Your part ties a lifting ring to the domed top of an air tank and takes the full lift, 1,000 N upward.

The dome is a sphere of 400 mm outside radius. The ring is 8 mm rod with a 36 mm opening. It stands upright on the dome, 60 mm from the tank's axis, with its flat side facing the axis. The strap goes through the opening, over the ring's lowest part, and reaches the dome on both sides.

Two limits apply. A 25 mm hook must still fit under the ring's top, whose inside is 44 mm above the dome. And a boss with its weld takes up the first 32 mm round the axis. Everything is steel and will be welded and painted. Yearly quantity: 3,000.

A flat strip with a single right-angle bend can straddle the rod, so the strap is laser-cut from 3 mm S235 and bent once on the brake.

It is 22 mm wide. The 5 mm inner bend radius clears the rod, and the strap's underside rests against the ring where the ring curves upward at the strap's edges. Its top is 15 mm above the dome, which leaves 29 mm for the hook.

The angle is tipped 24 degrees. The short leg goes steeply down on the boss side and lands about 49 mm from the axis, 17 mm clear of the boss's weld. The long leg, 59 mm straight, slopes outward to the dome. Balancing the two pulls, the short leg carries about 910 N of the 1,000. Over 22 x 3 = 66 mm² that is 14 MPa. But the ring pushes up 3.3 mm outward of the point where the two pulls meet, so the short leg can also have to bend: 1,000 x 3.3 = 3,300 N·mm over 22 x 3² / 6 = 33 mm³ is 100 MPa. The sum, 114 MPa, is about half the 235 MPa at which S235 yields, so the strip holds. The weld at the short leg's end has to take that bending too, so the welds at its ends matter more than the strip.

The part in OpenSCAD (millimetres):

```openscad
// Ring strap. An angle that straddles the ring; the origin is the centre of its bend.
// Drawn before it is tipped by STRAP_SLOPE: the long leg lies level along +x, the short leg points straight down.

$fn = 96;

CROWN_R = 400;
SHEET = 3;
RING_R = 22;
RING_ROD = 8;
RING_OFFSET = 60;  // near the axis, so that the vessel hangs almost upright
RING_RISE = RING_R + RING_ROD / 2 / cos(asin(RING_OFFSET / CROWN_R));  // head to the ring's centre
STRAP_WIDTH = 22;
STRAP_BEND_R = 5;
STRAP_SLOPE = 24;
STRAP_RISE = RING_RISE - sqrt(pow(RING_R - RING_ROD / 2, 2) - pow(STRAP_WIDTH / 2, 2)) - STRAP_BEND_R;  // head to the centre of the strap's bend

// How far the crown has fallen at r from the axis.
function crown_drop(r) = CROWN_R - sqrt(pow(CROWN_R, 2) - pow(r, 2));

// The straight length from the strap's bend at p down to the crown.
function strap_leg(p, way) = -p * way - sqrt(pow(p * way, 2) - p * p + pow(CROWN_R, 2));

// Points of an arc about the origin.
function arc(r, from, to, step) = [for (a = [from:step:to]) r * [cos(a), sin(a)]];

along = [cos(STRAP_SLOPE), -sin(STRAP_SLOPE)];
across = [sin(STRAP_SLOPE), cos(STRAP_SLOPE)];
centre = [RING_OFFSET, CROWN_R - crown_drop(RING_OFFSET) + STRAP_RISE];
front = strap_leg(centre + across * STRAP_BEND_R, along);
back = strap_leg(centre - along * STRAP_BEND_R, -across);

module strap_profile() {
    outer = STRAP_BEND_R + SHEET;
    step = 360 / $fn;
    polygon(concat(
        [[front, STRAP_BEND_R], [front, outer]],
        arc(outer, 90, 180, step),
        [[-outer, -back], [-STRAP_BEND_R, -back]],
        arc(STRAP_BEND_R, 180, 90, -step)
    ));
}

rotate([90, 0, 0])
    linear_extrude(height = STRAP_WIDTH, center = true)
        strap_profile();
```
